In a tennis ball feeder this floor leads 68.6 mm balls to the front (270 degrees) and carries the hopper and rotor bearings; 10,000 a year. From the axis and the drum ledge it stands on (dam 248 across, 7.5 high; key 2 wide at 90 degrees), drum and cover screws rise at radius 114, from 30 and 60 degrees in quarter turns. The hopper sits at 88, its flange notched 12 degrees wide, 20 degrees either side of 90, 210 and 330. Two 17 x 26 x 5 bearings start at 2 and 40.5, under 5.5 N m of tilt. Guard studs of 7.1 rest at x ±51.6, height 71.5. Below hang a motor plate (top -4, screws x ±16, y ±27.7, 3.5 holes at y ±27), a 56 x 68 x 19 battery at x -72, strap screws at y ±44, and a board at y 83, screws 58 x 36.

So many neighbours share one axis that a single moulding keeps them true to each other better than a stack of parts. ABS holds its size and takes thread-forming screws.

The floor, 2.5 mm thick, falls outward by 5 degrees from radius 40, so balls roll to the wall and out over a lip 81 mm wide. The bearings sit in a column that stands 26.5 mm above the floor and sheds water. A tilt of 5.5 N m over their 38.5 mm spacing is a pair of 143 N forces; eight buttresses above the floor and eight spokes below take it out to the screws. The seats are 0.12 mm tight.

The wall is 2.2 mm thick and carries the hopper; six pegs, 4 mm high, fill its notches. At the front the wall opens in steps, and the guard's two upper studs lie in their corners. Ribs, bosses, a battery cradle and two 3 mm motor pegs all draw downward.

The model, in CadQuery:

```python
"""Deck."""

import cadquery as cq
from math import copysign, cos, hypot, radians, sin, tan

HEIGHT = 835
DRAFT_DEG = 0.6
DRAFT = tan(radians(DRAFT_DEG))
FRONT, REAR = 270, 90  # bearings about Z, from +X
CONE_H = 345
CONE_WALL = 1.8
NOTCH_DEG = 12
NOTCH_OFF = 20
HOPPER_Z = HEIGHT - CONE_H
DRUM_Z = 321
WAIST_R = 134.2
DRUM_WALL = 2.5
LIP_R = 141.3
COLLAR_SCREWS = 3
PORT_SCREW_ANGLE, PORT_SCREW_Z, PORT_SCREW_PITCH, PORT_SCREW_SLANT = 21, 148.5, 12.5, 40
LEDGE_Z = 81
LEDGE_R = 122.4
FOOT_R = 107
RIB_T = 1.5
KEY_W, KEY_H, EAR_FLAT = 2, 6, 0.8
DECK_Z = DRUM_Z + LEDGE_Z
DECK_H = HOPPER_Z - DECK_Z
DECK_WALL, LINER_R, LINER_WALL, LINER_DRAFT = 2.5, 124.7, 2.2, 1
FLOOR_FALL, PLATFORM_R, PLATFORM_Z = 5, 40, 19
EXIT_R, EXIT_W, GUARD_NOTCH_W, PEG_H, PEG_PLAY = 131, 80, 128, 4, 0.3
BEARING = (17, 26, 5)
SEAT_GRIP = 0.12
COLUMN_R, COLUMN_FOOT, COLUMN_TOP, ABUTMENT_R, BUTTRESS_R = 15.3, 2, 45.5, 12, 50
SPOKE_T, RING_RIB_R, DECK_RIB_Z, CRADLE_Z = 1.9, 39, -4, -11
FIXINGS, FIXING_R, DECK_FIXING_AT, COVER_FIXING_AT = 4, 114, 30, 60
CLIP_X, CLIP_Y, CLIP_Z, CLIP_W, CLIP_SLOT = 66, 50, -18, 10, (2, 8)
MOUNT_T = 1.5
MOUNT_FIXING_R = 32
MOUNT_PEG_Y = 27
MOUNT_PEG_D = 3
MOTOR_Z = DECK_RIB_Z - MOUNT_T
GUARD_Z = 500
GUARD_BEND_R = 2
GUARD_FALL = 3
EAR_ANGLE = 22
STANDOFF_D = 7.1
BATTERY, BATTERY_X, CRADLE_PLAY = (56, 68, 19), -72, 0.3  # three 18650 cells side by side
STRAP_W = 16
STRAP_PITCH = 88
BOARD_HOLES = (58, 36)
BOARD_Y = 83
BOARD_Z = 2
SMALL_PILOT = 2.3
SMALL_BOSS = 6
LARGE_PILOT = 2.8
LARGE_BOSS = 7.2


def outline(corners, plane="XZ", offset=0):
    """A closed outline through (u, v) corners, ready to extrude or revolve."""
    return cq.Workplane(plane).workplane(offset=offset).polyline(corners).close()


def turned(corners, start=0, end=360):
    """The solid that (r, z) corners sweep about Z, from one bearing to another."""
    return outline(corners).revolve(end - start, (0, 0), (0, 1)).rotate((0, 0, 0), (0, 0, 1), start)


def both_sides(half):
    """The corners of a symmetric outline, from those on its +u side."""
    return half + [(-u, v) for u, v in half[::-1]]


def rib(corners, thick, root, tip):
    """A rib through (x, z) corners, so thick at the height of its root and drafted toward its tip."""
    heights = [z for _, z in corners]
    section = [(thick / 2 - copysign(DRAFT, tip - root) * (z - root), z) for z in (min(heights) - 1, max(heights) + 1)]
    return outline(corners).extrude(thick, both=True).intersect(outline(both_sides(section), "YZ").extrude(LIP_R, both=True))


def post(d, tip, root):
    """A round boss or core pin, d across at the height of its tip and drafted toward its root."""
    return turned([(0, tip), (d / 2, tip), (d / 2 + abs(root - tip) * DRAFT, root), (0, root)])


def pilot_hole(d, mouth, floor):
    """The cored hole for a thread-forming screw that comes from below, with its lead-in."""
    return turned([(0, mouth - 1), (d / 2 + 0.5, mouth - 1), (d / 2 + 0.5, mouth), (d / 2 + 0.05, mouth + 0.6), (d / 2 - 0.1, floor), (0, floor)])


def copies(part, places):
    """Copies of a part at all of these places."""
    return cq.Workplane().pushPoints(places).eachpoint(lambda place: part.val().moved(place))


def turn(bearing):
    """A turn about Z."""
    return cq.Location((0, 0, 0), (0, 0, 1), bearing)


def polar(r, count, start):
    """Points evenly spaced on a circle about Z."""
    bearings = [radians(start + 360 / count * k) for k in range(count)]
    return [(r * cos(bearing), r * sin(bearing)) for bearing in bearings]


def radial(bearing, r, z):
    """A place on the wall: its Z points outward and its Y up."""
    return turn(bearing) * cq.Location(cq.Plane((r, 0, z), (0, 1, 0), (1, 0, 0)))


def level_on(face, bearing, z):
    """The plane on a flat of the wall that lies at this bearing and height, with its X level."""
    axis, along = cq.Vector(0, 0, z), cq.Vector(cos(radians(bearing)), sin(radians(bearing)), 0)
    here = axis + along * ((face.origin - axis).dot(face.zDir) / along.dot(face.zDir))
    return cq.Plane(here, cq.Vector(0, 0, 1).cross(face.zDir), face.zDir)


def drum_r(z):
    return WAIST_R + abs(z - LEDGE_Z) * DRAFT


def bore_r(z):
    return drum_r(z) - DRUM_WALL


def floor_z(r):
    return PLATFORM_Z - max(r - PLATFORM_R, 0) * tan(radians(FLOOR_FALL))


def liner_r(z):
    return LINER_R + z * tan(radians(LINER_DRAFT))


COLLAR_BEARINGS = [REAR + 360 / COLLAR_SCREWS * k for k in range(COLLAR_SCREWS)]
NOTCHES = [turn(bearing + side * NOTCH_OFF) for bearing in COLLAR_BEARINGS for side in (1, -1)]
GUARD_TIP = (DRAFT_DEG - GUARD_FALL * sin(radians(EAR_ANGLE))) / cos(radians(EAR_ANGLE))  # so that its ears lean with the wall
GUARD_PLACE = cq.Location((0, 0, GUARD_Z - DRUM_Z)) * cq.Location((0, 0, 0), (1, 0, 0), GUARD_TIP)
GUARD_HALF = cq.Location((0, 0, -GUARD_BEND_R)) * cq.Location((0, 0, 0), (0, 1, 0), GUARD_FALL) * cq.Location((0, 0, GUARD_BEND_R))
EAR_R = bore_r(GUARD_Z - DRUM_Z) - EAR_FLAT
EAR = cq.Plane(GUARD_PLACE * GUARD_HALF * radial(FRONT + EAR_ANGLE, EAR_R, 0))
EAR_SCREWS = level_on(EAR, FRONT + PORT_SCREW_ANGLE, PORT_SCREW_Z).rotated((0, 0, PORT_SCREW_SLANT))
EAR_HOLES = [EAR_SCREWS.toWorldCoords((end * PORT_SCREW_PITCH / 2, 0)) for end in (-1, 1)]
DECK_FIXINGS = polar(FIXING_R, FIXINGS, DECK_FIXING_AT)
COVER_FIXINGS = polar(FIXING_R, FIXINGS, COVER_FIXING_AT)
MOUNT_X, MOUNT_Y = MOUNT_FIXING_R * cos(radians(COVER_FIXING_AT)), MOUNT_FIXING_R * sin(radians(COVER_FIXING_AT))  # on four of the spokes
MOUNT_FIXINGS = [(i * MOUNT_X, j * MOUNT_Y) for i in (-1, 1) for j in (-1, 1)]
MOUNT_PEGS = [(0, side * MOUNT_PEG_Y) for side in (1, -1)]
BOARD_FIXINGS = [(i * BOARD_HOLES[0] / 2, BOARD_Y + j * BOARD_HOLES[1] / 2) for i in (-1, 1) for j in (-1, 1)]
STRAP_FIXINGS = [(BATTERY_X, side * STRAP_PITCH / 2) for side in (1, -1)]


def deck_notch():
    """The gap in the deck's wall at the port. It widens in steps, and the guard's two upper standoffs lie in the corners of the second step."""
    sill, r = floor_z(EXIT_R) - 1, STANDOFF_D / 2
    lower, upper = (hole - cq.Vector(0, 0, LEDGE_Z) for hole in EAR_HOLES)
    outer_x = lambda hole: hole.x + r / cos(radians(EAR_ANGLE)) - (EAR_R - LINER_R - LINER_WALL - 1.6) * sin(radians(EAR_ANGLE))
    step, seat, stop = lower.z - r - 2, upper.z - r, outer_x(upper) + 0.1
    side = [(EXIT_W / 2, sill), (EXIT_W / 2 + (step - sill) * tan(radians(3)), step), (outer_x(lower) + 1, step), (outer_x(lower) + 1.3, seat),
            (stop, seat), (stop + 0.1, upper.z + 1), (stop + 2, upper.z + 4), (GUARD_NOTCH_W / 2, upper.z + 4), (GUARD_NOTCH_W / 2 + 2, DECK_H + 6)]
    return outline(both_sides(side), "XZ", 100).extrude(80)


def hopper_peg():
    """A tab on top of the deck's wall that fills a notch of the hopper's flange, and so brings its holes to the collar screws."""
    inner, outer, top = liner_r(DECK_H), liner_r(DECK_H) + LINER_WALL, DECK_H + PEG_H
    half = inner * sin(radians(NOTCH_DEG / 2)) - PEG_PLAY
    peg = turned([(inner, DECK_H), (outer, DECK_H), (outer - 0.05, DECK_H + CONE_WALL), (outer - 0.8, top), (inner + 0.2, top)], -NOTCH_DEG, NOTCH_DEG)
    sides = both_sides([(half, DECK_H - 1), (half - 0.05, DECK_H + CONE_WALL), (half - 3, top + 1)])
    return peg.intersect(outline(sides, "YZ").extrude(LIP_R, both=True))


seat, inside, core = (BEARING[1] - SEAT_GRIP) / 2, PLATFORM_Z - 1, COLUMN_R - 1
under = lambda r: floor_z(r) - DECK_WALL
mid_floor = turned([(0, -30), (LINER_R + 1, -30), (LINER_R + 1, floor_z(LINER_R + 1) - 1), (PLATFORM_R, inside), (0, inside)])
cradle = [size + 2 * CRADLE_PLAY for size in BATTERY[:2]]
spokes = [turn(start + 360 / FIXINGS * k) for start in (DECK_FIXING_AT, COVER_FIXING_AT) for k in range(FIXINGS)]

# Battery cradle, notched for the strap, with two ribs that the pack lies on
cradle_plane = cq.Workplane("XY", origin=(BATTERY_X, 0, CRADLE_Z))
cradle_outside = cq.Sketch().rect(cradle[0] + 2.4, cradle[1] + 2.4).vertices().fillet(2.2).reset()
cradle_inside = cq.Sketch().rect(*cradle).vertices().fillet(1).reset()
below = cradle_plane.placeSketch(cradle_outside).extrude(inside - CRADLE_Z, taper=-DRAFT_DEG, combine=False)
below = below.cut(cradle_plane.placeSketch(cradle_inside).extrude(inside - CRADLE_Z, taper=DRAFT_DEG, combine=False))
gap = both_sides([(STRAP_W / 2 + 1.5, CRADLE_Z - 1), (STRAP_W / 2 + 0.3, DECK_RIB_Z)])
below = below.cut(outline(gap).extrude(BATTERY[1], both=True).translate((BATTERY_X, 0, 0)))
reach = cradle[0] / 2 + 0.5
cradle_rib = rib([(-reach, DECK_RIB_Z), (reach, DECK_RIB_Z), (reach, inside), (-reach, inside)], RIB_T, inside, 0)
below = below.union(copies(cradle_rib, [(BATTERY_X, side * BATTERY[1] / 4) for side in (-1, 1)]))
# Ring and spokes, which carry the column's load to the fixings
below = below.union(turned([(RING_RIB_R - 0.65, COLUMN_FOOT), (RING_RIB_R + 0.65, COLUMN_FOOT), (RING_RIB_R + 0.85, inside), (RING_RIB_R - 0.85, inside)]))
spoke = rib([(core, COLUMN_FOOT), (RING_RIB_R - 2, COLUMN_FOOT), (RING_RIB_R + 4, DECK_RIB_Z), (FOOT_R - 15, DECK_RIB_Z), (FOOT_R - 1, 1), (LEDGE_R - 1.5, 1),
             (LEDGE_R - 0.7, inside), (core, inside)], SPOKE_T, inside, 0)
below = below.union(copies(spoke, spokes))
peg_rib = rib([(core, COLUMN_FOOT), (RING_RIB_R, COLUMN_FOOT), (RING_RIB_R, inside), (core, inside)], RIB_T, inside, 0)
below = below.union(copies(peg_rib, [turn(REAR), turn(FRONT)]))
# Bosses, and the motor plate's pegs
for places, d, tip in ((MOUNT_FIXINGS, LARGE_BOSS, DECK_RIB_Z), (DECK_FIXINGS + COVER_FIXINGS, LARGE_BOSS, 0), (BOARD_FIXINGS, SMALL_BOSS, BOARD_Z), (STRAP_FIXINGS, SMALL_BOSS, DECK_RIB_Z)):
    below = below.union(copies(post(d, tip, inside), places))
r, tip = MOUNT_PEG_D / 2, MOTOR_Z - 2
mount_peg = turned([(0, tip), (r - 0.6, tip), (r - 0.02, tip + 1.5), (r + 0.22, inside), (0, inside)])
below = below.union(copies(mount_peg, MOUNT_PEGS))
# Slotted clip for the motor's leads
slot, depth = CLIP_SLOT[0] / 2, CLIP_Z + CLIP_SLOT[1]
finger = [(slot, depth), (slot + 0.1, CLIP_Z + 1), (slot + 1, CLIP_Z), (CLIP_W / 2, CLIP_Z), (CLIP_W / 2 + 1, inside)]
clip = rib(both_sides(finger), 2.2, inside, CLIP_Z)
below = below.union(clip.rotate((0, 0, 0), (0, 0, 1), 90).translate((CLIP_X, CLIP_Y, 0)))
below = below.intersect(mid_floor)

# Column with a bearing's seat at each end, and falling floor; at the port it runs on as a lip
low, high = COLUMN_FOOT + BEARING[2], COLUMN_TOP - BEARING[2]
floor = turned([
    (seat, low), (seat, COLUMN_FOOT + 0.4), (seat + 0.4, COLUMN_FOOT), (COLUMN_R, COLUMN_FOOT), (COLUMN_R + 0.2, under(0)), (PLATFORM_R, under(0)),
    (EXIT_R, under(EXIT_R)), (EXIT_R, floor_z(EXIT_R)), (PLATFORM_R, PLATFORM_Z), (COLUMN_R + 0.3, PLATFORM_Z), (COLUMN_R, COLUMN_TOP),
    (seat + 0.4, COLUMN_TOP), (seat, COLUMN_TOP - 0.4), (seat, high), (ABUTMENT_R - (high - low) * DRAFT, high), (ABUTMENT_R, low)])
floor = floor.edges().filter(lambda e: e.geomType() == "CIRCLE" and abs(e.radius() - COLUMN_R - 0.3) < 0.01).fillet(0.6)
# A buttress over each spoke
buttress = rib([(core, inside), (core, COLUMN_TOP - 1), (COLUMN_R + 3, COLUMN_TOP - 1), (BUTTRESS_R, PLATFORM_Z + 1), (BUTTRESS_R + 0.5, inside - 1)], SPOKE_T, inside, COLUMN_TOP)
floor = floor.union(copies(buttress, spokes))
port = cq.Workplane(origin=(0, -EXIT_R, 0)).rect(EXIT_W + 1, 2 * EXIT_R).extrude(DECK_H)
floor = floor.intersect(cq.Workplane().circle(LINER_R + 1.5).extrude(DECK_H).union(port))

# Wall that guides the balls and carries the hopper, and its skirt
foot = floor_z(LINER_R)
deck = turned([
    (LINER_R + 0.3, 0), (LINER_R + LINER_WALL - 0.5, 0), (liner_r(0.5) + LINER_WALL, 0.5), (liner_r(DECK_H) + LINER_WALL, DECK_H), (liner_r(DECK_H), DECK_H),
    (liner_r(foot + 1), foot + 1), (LINER_R - 1.5, foot - 0.5), (LINER_R - 1.5, foot - 1.8), (LINER_R + 0.2, foot - 3.3)])
deck = deck.cut(deck_notch()).union(floor).union(below).union(copies(hopper_peg(), NOTCHES))
# Screw holes, and the notch for the drum's key
for places, d, mouth in ((MOUNT_FIXINGS, LARGE_PILOT, DECK_RIB_Z), (DECK_FIXINGS + COVER_FIXINGS, LARGE_PILOT, 0), (BOARD_FIXINGS, SMALL_PILOT, BOARD_Z), (STRAP_FIXINGS, SMALL_PILOT, DECK_RIB_Z)):
    for x, y in places:
        deck = deck.cut(pilot_hole(d, mouth, floor_z(hypot(x, y)) - 2).translate((x, y, 0)))
keyway = [(KEY_W / 2 + 1, -0.5), (KEY_W / 2 + 0.3, 1), (KEY_W / 2 + 0.2, KEY_H + 0.5)]
deck = deck.cut(outline(both_sides(keyway), "XZ", -LEDGE_R).extrude(-6))

result = deck
```
